The coils of our servomotor lie in steel slots with punched edges, and the wire's enamel alone must not be trusted against them. Design the insulation that goes into each slot before winding. With twelve slots a motor, that is 96,000 a year.

Measured from the motor's axis, a slot runs from 24.6 to 36.5 mm radius. It widens from 6.5 mm at the top to 12.8 mm at the floor, with 1 mm corner radii there. The mouth toward the bore is 2.4 mm wide, and the winding needle works through it. The pack is 40 mm long, with a 3 mm plastic end piece on each face whose openings continue the slots. After winding, a wedge is pushed in along the slot and closes it from inside.

The drive's bus is 565 V. The winding's cut-out acts at 140 °C. Every bit of thickness costs copper.

Thin film leaves the most room for copper, so I use 0.25 mm PET, cut on a steel-rule die and folded hot.

The section is a U that follows the slot's floor and flanks. Its inner bend radius of 0.8 mm sits in the slot's 1 mm corners. Two lips turn in under the tooth tips and leave 2.5 mm between them, so the needle's way stays open. The wedge later laps those lips and closes the path from wire to tooth tip.

It is 46 mm long, so it passes through the pack and both 3 mm end pieces. The wire then never meets the edge where steel and plastic join.

The weak point is heat. PET ages quickly above about 130 °C, and the cut-out acts only at 140 °C, so life at that temperature has to be tested.

The part in FreeCAD (millimetres):

```python
"""Slot liner. A U of film with lips that turn in under the tooth tips; its floor lies on z = 0, with its length along y."""

import math
import FreeCAD as App
import Part
from FreeCAD import Vector

SHEET = 0.5
SHEETS = 80
STACK_L = SHEET * SHEETS
TEETH, TOOTH_W = 12, 6.5
TOOTH_STEP = 360 / TEETH
SLOT_TOP = 24.6
SLOT_FLOOR = 36.5
INSULATOR_T = 3
LINER_T, LINER_R, LINER_LIP_R, LINER_MOUTH, LINER_PLAY = 0.25, 0.8, 0.3, 2.5, 0.02
LINER_L = STACK_L + 2 * INSULATOR_T


def slope(degrees):
    return math.tan(math.radians(degrees))


def slot_half(radius, grown=0.0):
    """Half a slot's width, that far out along its middle."""
    return radius * slope(TOOTH_STEP / 2) - (TOOTH_W / 2 - grown) / math.cos(math.radians(TOOTH_STEP / 2))


LINER_FLOOR, LINER_TOP = SLOT_FLOOR - LINER_PLAY, SLOT_TOP + LINER_PLAY
LINER_BEND, LIP_BEND = 90 + TOOTH_STEP / 2, 90 - TOOTH_STEP / 2
LINER_FLAT = slot_half(LINER_FLOOR, -LINER_PLAY) - (LINER_R + LINER_T) * slope(LINER_BEND / 2)  # half the floor, between the bends
LIP_SETBACK = (LINER_LIP_R + LINER_T) * slope(LIP_BEND / 2)
LINER_LEG = (LINER_FLOOR - LINER_TOP) / math.sin(math.radians(LINER_BEND)) - (LINER_R + LINER_T) * slope(LINER_BEND / 2) - LIP_SETBACK
LINER_LIP = slot_half(LINER_TOP, -LINER_PLAY) - LIP_SETBACK - LINER_MOUTH / 2


def along(degrees):
    """The film's heading in the XZ plane, once it has turned that far from the floor."""
    return Vector(math.cos(math.radians(degrees)), 0, math.sin(math.radians(degrees)))


def outward(degrees):
    """Square to that heading, out of the U."""
    return along(degrees - 90)


bend_centre = Vector(LINER_FLAT, -LINER_L / 2, LINER_R + LINER_T)
fold_centre = bend_centre + along(LINER_BEND) * LINER_LEG + outward(LINER_BEND) * (LINER_R - LINER_LIP_R)


def skin(depth):
    """One side of the film, that deep from its outside: its start, its end and the edges between, for x > 0."""
    bend_r = LINER_R + LINER_T - depth
    fold_r = LINER_LIP_R + LINER_T - depth
    start = Vector(0, -LINER_L / 2, depth)
    bend = [bend_centre + outward(a) * bend_r for a in (0, LINER_BEND / 2, LINER_BEND)]
    fold = [fold_centre + outward(a) * fold_r for a in (LINER_BEND, LINER_BEND + LIP_BEND / 2, 180)]
    end = fold[2] - Vector(LINER_LIP, 0, 0)
    edges = [
        Part.LineSegment(start, bend[0]).toShape(),
        Part.Arc(*bend).toShape(),
        Part.LineSegment(bend[2], fold[0]).toShape(),
        Part.Arc(*fold).toShape(),
        Part.LineSegment(fold[2], end).toShape(),
    ]
    return start, end, edges


outer_start, outer_end, outer = skin(0)
inner_start, inner_end, inner = skin(LINER_T)
lip_end = Part.LineSegment(outer_end, inner_end).toShape()
middle = Part.LineSegment(inner_start, outer_start).toShape()

profile = Part.Face(Part.Wire(outer + [lip_end] + inner[::-1] + [middle]))
half = profile.extrude(Vector(0, LINER_L, 0))
liner = half.fuse(half.mirror(Vector(0, 0, 0), Vector(1, 0, 0))).removeSplitter()

result = liner
Part.show(result)
```
